A robot's lift belts turn over idlers at the top of a hollow aluminium column. This piece is the right-hand support of the cross beam from which the idlers hang.

Datum: the column's right side face, at its front edge and top end.
- Column: 6063-T6, 90 mm deep; side wall 4.4 mm thick for the first and the last 18 mm, 2.2 mm between. Two M4 threads in the side face, 11 and 79 mm back, 15 mm below the top.
- Beam: underside 65 mm above the top end, 30 mm deep, its middle 6 mm back. Two M4 screws come down through it, 8 mm before and behind that middle, 0.5 mm outside the side face.
- Load: 1400 N straight down, steady, from belt tension.
- Free room: 20 mm inward above the column, 12 mm outward.
- Dry, indoors; 50 a year.

The pull is straight down, so I want it to stand on the column and not hang on two M4 screws in a thin wall. The cheek is a 6 mm plate on the column's side, and its head has a ledge that reaches 5 mm inward over the column's end. The ledge covers the whole 4.4 mm wall. The pull comes down only 6 mm behind the column's front edge, so the first 18 mm of wall carry it, and the pressure is highest at that edge: 2 x 1400 N / (18 x 4.4 mm) = 35 MPa, about a fifth of what 6063-T6 yields at. The side screws only hold the cheek in place.

The ledge makes the head 11 mm thick, with its middle 0.5 mm outside the side face, exactly under the beam's screws. They go into M4 threads 10.5 mm deep in the top edge.

The head narrows from 44 mm at the column to the beam's 30 mm. A 16 x 37 mm window leaves two legs of about 8 and 10 mm: 1400 N / (18 x 11 mm) = 7 MPa. It is milled from 6061 plate in two set-ups, one for each face, then drilled in its edge and anodised.

CAD program (CadQuery, mm):

```python
"""Right idler cheek."""

import math
import cadquery as cq

PITCH = {2: 0.4, 2.5: 0.45, 3: 0.5, 4: 0.7, 5: 0.8, 6: 1.0, 8: 1.25, 12: 1.75}
CLEAR = {2.5: 2.9, 3: 3.4, 4: 4.5, 5: 5.5, 6: 6.6, 8: 9.0}
CORE_FRONT = 60
CORE_BACK = 150
CORE_TOP = 1712
CORE_SCREW_Y = (CORE_FRONT + 11, CORE_BACK - 11)
RAIL_H = 28
PULLEY_TEETH = 30
BELT_PITCH = 5
BELT_BACK = 1.168
BELT_TEETH = 656
PULLEY_R = PULLEY_TEETH * BELT_PITCH / (2 * math.pi)
CLAMP_PAD = 9
SHAFT_Y = CORE_FRONT - RAIL_H + CLAMP_PAD + PULLEY_R + BELT_BACK
SHAFT_Z = 178
IDLER_Z = SHAFT_Z + (BELT_TEETH - PULLEY_TEETH) * BELT_PITCH / 2
IDLER_SCREW_Z = 1697
IDLER_T = 6
IDLER_LEDGE = 5
IDLER_BEAM, BEAM_SCREW_Y, JACK_L = (30, 16), 8, 55
IDLER_TOP = IDLER_Z + JACK_L - IDLER_BEAM[1] - 5  # the beam's underside


def tapped(body, plane, points, m, depth):
    """Blind threads; the tap drill runs three pitches further."""
    thread = plane.pushPoints(points).circle(m / 2).extrude(depth)
    drill = plane.pushPoints(points).circle(round(m - PITCH[m], 2) / 2).extrude(depth + 3 * PITCH[m])
    return body.cut(thread).cut(drill)


IDLER_MID = (IDLER_T - IDLER_LEDGE) / 2  # of the cheek's head, from the core's side


def make_idler_cheek():
    """The left-hand piece, mirrored below: x runs back, y up and z outward. The column (core) has its front edge at x = 60, its top end at y = 1712 and its side face at z = 0; after mirroring, x runs forward and the front edge is at x = -60. The ledge stands on the column's end and bears the belts' pull."""
    (y0, y1), low = CORE_SCREW_Y, IDLER_SCREW_Z - 8
    front, back = SHAFT_Y - IDLER_BEAM[0] / 2, SHAFT_Y + IDLER_BEAM[0] / 2
    head = [(back + 14, CORE_TOP), (back, IDLER_TOP), (front, IDLER_TOP), (front, CORE_TOP)]

    plate = (
        cq.Workplane("XY")
        .polyline([(y0 - 10, low), (y1 + 8, low), (y1 + 8, IDLER_SCREW_Z + 8), (back + 14, IDLER_SCREW_Z + 8)] + head)
        .close()
        .extrude(IDLER_T)
        .edges("|Z and (<Y or >X)")
        .fillet(4)
        .edges(cq.selectors.NearestToPointSelector((back + 14, IDLER_SCREW_Z + 8, IDLER_T / 2)))
        .fillet(5)
    )
    ledge = cq.Workplane("XY").polyline(head).close().extrude(-IDLER_LEDGE)

    u, v = (front + 8, back - 6), (CORE_TOP + 10, IDLER_TOP - 18)
    window = (
        cq.Workplane("XY", origin=(sum(u) / 2, sum(v) / 2, -IDLER_LEDGE))
        .rect(u[1] - u[0], v[1] - v[0])
        .extrude(IDLER_LEDGE + IDLER_T)
        .edges("|Z")
        .fillet(6)
    )
    screws = (
        cq.Workplane("XY")
        .pushPoints([(y, IDLER_SCREW_Z) for y in CORE_SCREW_Y])
        .circle(CLEAR[4] / 2)
        .extrude(IDLER_T)
    )
    cheek = plate.union(ledge).cut(window).cut(screws)

    beam_seat = cq.Workplane("XZ", origin=(SHAFT_Y, IDLER_TOP, IDLER_MID))
    return tapped(cheek, beam_seat, [(-BEAM_SCREW_Y, 0), (BEAM_SCREW_Y, 0)], 4, 10.5)


part = make_idler_cheek()

result = part.mirror("YZ")
```
